This part carries the rear end of a tilt worm and the hand-driven reducer behind it. Measure along the worm's axis from the worm's mid-point.

- Upright: flat web 39 mm to one side of the axis, drilled to suit your fixings.
- Worm: 25 mm journal in a bought bronze bush, 32 mm outside and 30 mm long, starting at 55 mm. A 42 mm thrust bearing presses on your front face, also at 55 mm.
- Reducer: mounting face at 115 mm, 64 mm square, with a pilot 50 mm across and 3 mm long, and four M5 screws on a 70 mm circle.
- Worm wheel: outer radius 117.9 mm, its centre 130.4 mm above the worm's axis at 0 mm. Its teeth turn between 18 and 56 mm from the web.

Loads are 9.1 kN of rearward thrust, about 3 kN across the bush and 21 N m from the reducer's case. One per machine, 300 a year, in a dusty shop.

Bush bore and reducer pilot must share one axis, so I mill both into a single block of C45, 60 mm long.

The wheel decides the stepped shape. Near the worm the block is 44 mm high, which clears the teeth by 3.6 mm. The reducer wants a 64 mm face, but at that height the front edge would cut into the wheel. So the block grows to 64 mm only in its rear 30 mm, where the wheel has curved away.

A 32 mm bore runs right through, with the bush pressed into its front half. The pilot's seat is 4.5 mm deep, so the reducer lands on its flange and not on its pilot.

The thrust acts 39 mm from the web and tries to lift the block's front end with 355 N m. Four M12 screws, 15 and 45 mm from the front face, share it. The front pair takes about 3.6 kN each, which is light for M12. The block is tumbled and blackened.

The part in CadQuery (millimetres):

```python
"""Reducer block. The worm's rear bearing and the seat of the reducer.

z runs rearward along the worm's axis from the block's front face, which lies 55 mm behind the worm's mid-point; x runs toward the upright.
"""

import cadquery as cq

PITCH = {3: 0.5, 4: 0.7, 5: 0.8, 6: 1, 8: 1.25, 10: 1.5, 12: 1.75}
TAP_DRILL = {4: 3.3, 5: 4.2, 6: 5, 8: 6.8, 10: 8.5, 12: 10.2}
UPRIGHT_X = 254  # inner face
WORM_X = 215
WORM_BUSH_D = 32
BLOCK_T = 30
BLOCK_HALF = 22
BLOCK_NOSE = 20
BLOCK_CHAMFER = 10
BLOCK_SCREWS = 11
BLOCK_REACH = UPRIGHT_X - WORM_X
REDUCER_SIDE = 64
REDUCER_PCD = 70
REDUCER_PILOT_D = 50
REDUCER_PILOT = 3
LEAD = 0.5


def tapped(points, d, depth):
    """A blind thread, drilled three pitches deeper."""
    thread = points.circle(d / 2).extrude(-depth)
    drill = points.circle(TAP_DRILL[d] / 2).extrude(-(depth + 3 * PITCH[d]))
    return thread.union(drill)


def slab(z, nose=BLOCK_NOSE, half=BLOCK_HALF, corner=BLOCK_CHAMFER):
    return (
        cq.Workplane("XY", origin=(-nose, 0, z))
        .box(nose + BLOCK_REACH, 2 * half, BLOCK_T, centered=(False, True, False))
        .edges("|Z and <X")
        .chamfer(corner)
    )


BLOCK_THREAD, REDUCER_THREAD, REDUCER_SEAT = 16, 10, REDUCER_PILOT + 1.5
REDUCER_PAD = (REDUCER_SIDE / 2, REDUCER_SIDE / 2, 4)

reducer_screws = cq.Workplane("XY", origin=(0, 0, 2 * BLOCK_T)).polarArray(REDUCER_PCD / 2, 45, 360, 4)
block_screws = cq.Workplane("YZ", origin=(BLOCK_REACH, 0, BLOCK_T)).rarray(2 * BLOCK_SCREWS, BLOCK_T, 2, 2)

block = (
    slab(0)
    .union(slab(BLOCK_T, *REDUCER_PAD))
    .faces(">Z")
    .workplane(origin=(0, 0, 0))
    .cboreHole(WORM_BUSH_D, REDUCER_PILOT_D, REDUCER_SEAT)
    .faces("<Z or >Z")
    .edges("%CIRCLE")
    .chamfer(LEAD)
    .cut(tapped(reducer_screws, 5, REDUCER_THREAD))
    .cut(tapped(block_screws, 12, BLOCK_THREAD))
)

result = block
```
